The rear opening of a robot's base, 270 x 106 mm, is closed by a panel that carries sockets and electronics. Coordinates are in mm, seen from inside: x to the right of the middle, y above the foot. The opening is centred at (0, 87) in a flat seat 312 wide, with M5 holes at x = ±48 and ±143, y = 27 and 147. The power socket at (72, 62) has a body of 84 x 34 and M4 screws on 103 x 32. The signal socket at (112, 118) has a 20 mm body and four M3 screws on a 28 mm circle. Inside are a board at (-64, 87) on six M3 standoffs, at 0 and ±59 by ±43; a battery 54 long lying at (36, 114), its strap held by M3 screws 18 above and below; and an M5 earth screw at (80, 118). Plugs are pushed in by hand. 800 a year.

All of this can hang on one flat plate that comes out with everything mounted, so the panel is laser cut from S235 and not bent.

It is 5 mm thick because the largest thread in it is the M5 earth screw. The M3 and M4 screws of sockets, standoffs and strap then also thread straight into the plate, without nuts behind it.

At 304 x 135 mm it overlaps the opening by 14 to 17 mm all round, and eight 5.5 mm holes match the base. The power socket gets a cut-out of 86 x 35 mm and the signal socket one of 20.2 mm. Two extra M3 holes lie 29.8 mm to either side of the battery's middle. The heads of their screws stand at its ends, so it can't slide out of the strap.

The cut edges of the outer face are broken by 0.4 mm, since hands reach there. The plate is powder coated, with threads and earth point masked so that the bond touches bare steel. The signal socket's hole is masked too: a coat of 0.06 to 0.1 mm on its wall would take 0.12 to 0.2 mm off the diameter, and the 20 mm body has only 0.2 mm of play.

CAD program (CadQuery, mm):

```python
"""Connector panel."""

import cadquery as cq

CLEAR = {3: 3.4, 4: 4.5, 5: 5.5, 6: 6.6, 8: 9, 10: 11, 12: 13.5, 16: 18}
EDGE_BREAK = 0.4  # of the cut edges that a hand meets

PANEL_T = 5
PANEL_HOLES = [(x, y) for x in (-143, -48, 48, 143) for y in (27, 147)]
POWER_SOCKET, SIGNAL_SOCKET, EARTH_SCREW, BATTERY = (72, 62), (112, 118), (80, 118), (36, 114)
BOARD_AT = (-64, 87)
CELL_L = 54
STRAP_HOLES = (-18, 18)

STRAP_SCREWS = [(0, y) for y in STRAP_HOLES]
CELL_STOPS = [(x * (CELL_L + 5.6) / 2, 0) for x in (-1, 1)]


def top(part, at=(0, 0)):
    """The workplane on the panel's top face, with its origin at a point (x, y)."""
    return part.faces(">Z").workplane(origin=(*at, PANEL_T))


panel = (
    cq.Workplane("XY")
    .center(0, 86.5)
    .rect(304, 135)
    .extrude(PANEL_T)
    .edges("|Z")
    .fillet(6)
)

# openings
power_opening = cq.Sketch().rect(86, 35).vertices().fillet(2)
panel = top(panel, POWER_SOCKET).placeSketch(power_opening).cutThruAll()
panel = top(panel, SIGNAL_SOCKET).hole(20.2)
panel = top(panel).pushPoints(PANEL_HOLES).hole(CLEAR[5])
panel = panel.faces("<Z").edges().chamfer(EDGE_BREAK)

# screws
panel = top(panel, SIGNAL_SOCKET).polarArray(28 / 2, 45, 360, 4).hole(3)  # M23
panel = top(panel, BATTERY).pushPoints(STRAP_SCREWS + CELL_STOPS).hole(3)
panel = top(panel, BOARD_AT).rarray(59, 86, 3, 2).hole(3)
panel = top(panel, POWER_SOCKET).rarray(103, 32, 2, 2).hole(4)  # heavy-duty size 16 B
panel = top(panel, EARTH_SCREW).hole(5)

result = panel
```
